A plain bearing is needed for the two joints of each finger in a prosthetic hand, eight in a hand and 1,200 a year. It sits in a reamed 4.00 mm hole through an aluminium phalanx, which is 10.9 mm wide at the knuckle and 5.6 mm at the middle joint, and turns on a stainless 3 mm pin fixed in two aluminium cheeks that stand 11.1 mm apart at both joints. The joint swings through about 90 degrees under up to 300 N, greased but unsealed, and should not wobble sideways.

One bush serves both joints, because the cheeks stand equally far apart. It is 11 mm long and leaves 0.1 mm of side play in all. At the knuckle its ends stand 0.05 mm proud of the phalanx, so bronze and not aluminium rubs on the cheeks. At the middle joint it reaches 2.7 mm past the narrow phalanx on each side and keeps it centred.

Phosphor bronze runs well on a stainless pin with a little grease. The pressure is low: 300 / (3.04 x 11) = 9 MPa.

The bush is turned from bar. Its outside is 4.02 mm, a light press in the hole, and its bore is 3.04 mm, since pressing takes up some of the clearance. The wall is only 0.49 mm. Both ends are chamfered over 0.3 mm, so it starts straight from either end.

CAD program (CadQuery, mm):

```python
"""Finger bush."""

import cadquery as cq

LEAD_IN = 0.3
PIVOT_RUN = 3.04
BUSH_D = 4.02


def turned(profile):
    """Revolves a profile of (diameter, z) about z."""
    return (
        cq.Workplane("XZ")
        .polyline([(d / 2, z) for d, z in profile])
        .close()
        .revolve(360, (0, 0), (0, 1))
    )


def sleeve_profile(outside, length):
    return [(outside - 0.3, 0), (outside, LEAD_IN), (outside, length - LEAD_IN), (outside - 0.3, length)]


def sleeve(outside, inside, length):
    return turned([(inside, 0), *sleeve_profile(outside, length), (inside, length)])


FINGER_BUSH = (BUSH_D, PIVOT_RUN, 11)

result = sleeve(*FINGER_BUSH)
```
